Design the piece that joins a painting robot's shoulder to its first reducer and holds the grease of the gears between them. Zero is the reducer's output face, on the axis.

- Reducer: spigot 180 mm, 6 mm high; twelve M12 threads on a 220 mm circle.
- Shoulder floor, at z = 75: M12 threads at (±175, ±85) and (±110, ±150); 10 mm dowels at (40, −156) and (−40, 156).
- Gear 272.5 mm across, teeth at z = 47 to 71; its pinion, 57.5 mm across, at x = −160.
- Below: a stop block at x = 205, with two M16 screws at (202, ±33) and a 20 mm dowel; a hole for an 8 mm gauge pin at x = −232.
- On the side at y = 172: a hose hanger, M8 at x, z = (28, 27) and (54.5, 17.6).

Peak torque is 4,900 N m, tipping 3.3 kN m. A crash puts 117 kN on the stop. Grease must be changeable in place. 200 a year.

One solid block does three jobs: coupling, grease bath and carrier of the stop. I mill it from 6061 plate in two set-ups on a five-axis mill, 500 × 344 × 75 mm with the corners cut off, and paint the outside.

From above, a 286 mm recess leaves almost 7 mm round the gear, and a lobe of 36 mm radius clears the pinion. The floor stays 25 mm thick. There the twelve reducer screws each carry 4,900 / 0.11 / 12 = 3.7 kN.

The eight shoulder screws come from below, with their heads sunk 22 mm. Each carries about 3.2 kN. In a crash, the stop turns the pan against the shoulder with up to 117 × 0.205 = 24 kN m, or 16 kN a screw. With 70 kN of preload (class 12.9) and a friction of 0.15, each holds only 10.5 kN, or 16 kN m in all. The two 10 mm dowels must take the other 8 kN m: 25 kN each, about 320 MPa of shear, so they must be hardened. Two M8 plugs at y = −172, at z = 31 and 63, let grease out and in.

The stop is the weak place. In a crash, 117 kN on 20 × 20 mm of dowel is about 290 MPa, roughly the yield of this alloy. The hole may be marked and must be inspected afterwards. The dowel itself sees 117 kN on 314 mm², about 370 MPa of shear, which can cut a soft one: it too must be hardened. The shoulder's two dowels must be inspected as well.

The part in CadQuery (millimetres):

```python
"""Gear pan."""

import math
import cadquery as cq

PITCH = {8: 1.25, 16: 2}
CLEAR = {12: 13.5}
SHEAR_DOWEL = (20, 40)
PAN_DOWEL = (10, 24)
REAM = 0.15
REAM_SHORT = 0.6
WASHERS = {12: (13, 24, 2.5)}  # ISO 7089, 300 HV: bore, outside, thickness
ZERO_PIN = 8.2
REDUCER1_OUT_R = 110
PAN_H, PAN_FLOOR, PAN_R, PAN_LOBE_R, PAN_PILOT, PAN_SUNK = 75, 25, 143, 36, 90, 22
PAN_SIDE = 172
PAN_CORNER_R = 30
PAN = [(side * x, side * y) for side in (1, -1) for x, y in ((130, -PAN_SIDE), (250, -45), (250, 45), (130, PAN_SIDE))]
PAN_SCREWS = [(sx * x, sy * y) for x, y in ((175, 85), (110, 150)) for sx in (-1, 1) for sy in (-1, 1)]
TURN_MODULE = 2.5
TURN_PINION = 21
TURN_WHEEL = 107
MOTOR1_X = -TURN_MODULE * (TURN_PINION + TURN_WHEEL) / 2
STOP_R, STOP_HALF, STOP_SCREW, STOP_GRIP, STOP_LENGTH = 205, 17.5, 16, 43, 70  # half: degrees from a block's middle to its damper's
STOP_W = 34
DAMPER_T = 25
ZERO1_R = 232
HANGER_PITCH = 20
HANGER_ROOT, HANGER_SCREWS = (55, PAN_SIDE, PAN_H - 15), [(-14, -40), (14, -40)]
PAN_DOWELS = [(40, -156), (-40, 156)]
PAN_PLUGS = [(0, PAN_FLOOR + 6), (0, PAN_H - 12)]


def polar(r, angle):
    return r * math.cos(math.radians(angle)), r * math.sin(math.radians(angle))


def spun(places, profile):
    """A profile (radius, z) turned into a tool at each of the places."""
    tool = cq.Workplane("XZ").polyline(profile).close().revolve(360, (0, 0), (0, 1)).val()
    return places.eachpoint(lambda loc: tool.moved(loc), True)


def drilled(places, diameter, depth):
    """Blind holes that end in the drill's point."""
    r = diameter / 2
    return spun(places, [(0, -depth - 0.6 * r), (r, -depth), (r, 0), (0, 0)])


def tapped(places, size, depth):
    """Blind threads; the tap drill goes three pitches further."""
    core, end = (size - PITCH[size]) / 2, depth + 3 * PITCH[size]
    return spun(places, [(0, -end - 0.6 * core), (core, -end), (core, -depth), (size / 2, -depth), (size / 2, 0), (0, 0)])


def doweled(places, dowel):
    """Blind reamed holes for half a dowel and 1.5 more."""
    r, core, depth = dowel[0] / 2, (dowel[0] - REAM) / 2, dowel[1] / 2 + 1.5
    end = depth + REAM_SHORT
    return spun(places, [(0, -end - 0.6 * core), (core, -end), (core, -depth), (r, -depth), (r, 0), (0, 0)])


def make_gear_pan():
    """Carries the shoulder on the first reducer and holds the grease of the spur stage, which is changed through two plugs."""
    top = cq.Workplane("XY", origin=(0, 0, PAN_H))
    bottom = cq.Workplane(cq.Plane((0, 0, 0), (1, 0, 0), (0, 0, -1)))
    side = cq.Workplane("XZ", origin=(0, -PAN_SIDE, 0))
    tilt = math.radians(HANGER_PITCH)
    hanger = cq.Workplane(cq.Plane(HANGER_ROOT, (math.cos(tilt), 0, -math.sin(tilt)), (0, 1, 0)))

    piece = (
        cq.Workplane("XY")
        .polyline(PAN)
        .close()
        .extrude(PAN_H)
        .edges("|Z")
        .fillet(PAN_CORNER_R)
        .copyWorkplane(top)
        .pushPoints([(0, 0)])
        .hole(2 * PAN_R, PAN_H - PAN_FLOOR)
        .pushPoints([(MOTOR1_X, 0)])
        .hole(2 * PAN_LOBE_R, PAN_H - PAN_FLOOR)
        .pushPoints([(0, 0)])
        .hole(2 * PAN_PILOT)
        .pushPoints([polar(REDUCER1_OUT_R, 15 + 30 * k) for k in range(12)])
        .hole(CLEAR[12])
        .copyWorkplane(bottom)
        .pushPoints(PAN_SCREWS)
        .cboreHole(CLEAR[12], WASHERS[12][1] + 2, PAN_SUNK)
    )

    # Two threads and a reamed hole for the shear dowel under the stop block
    stop_angle = STOP_HALF - math.degrees((DAMPER_T + STOP_W) / 2 / STOP_R)
    stop_screws = [polar(STOP_R, s * stop_angle) for s in (-1, 1)]
    piece = (
        piece.cut(tapped(bottom.pushPoints(stop_screws), STOP_SCREW, STOP_LENGTH - STOP_GRIP + 3))
        .cut(doweled(bottom.pushPoints([(STOP_R, 0)]), SHEAR_DOWEL))
        .cut(drilled(bottom.pushPoints([(-ZERO1_R, 0)]), ZERO_PIN, 12))
        .cut(doweled(top.pushPoints(PAN_DOWELS), PAN_DOWEL))
    )

    # Grease plugs
    piece = (
        piece.copyWorkplane(side)
        .pushPoints(PAN_PLUGS)
        .hole(8, 11)
        .pushPoints(PAN_PLUGS)
        .hole(6.75, PAN_SIDE - PAN_R + 1)
    )

    return piece.cut(tapped(hanger.pushPoints([(x, -z) for x, z in HANGER_SCREWS]), 8, 16))


result = make_gear_pan()
```
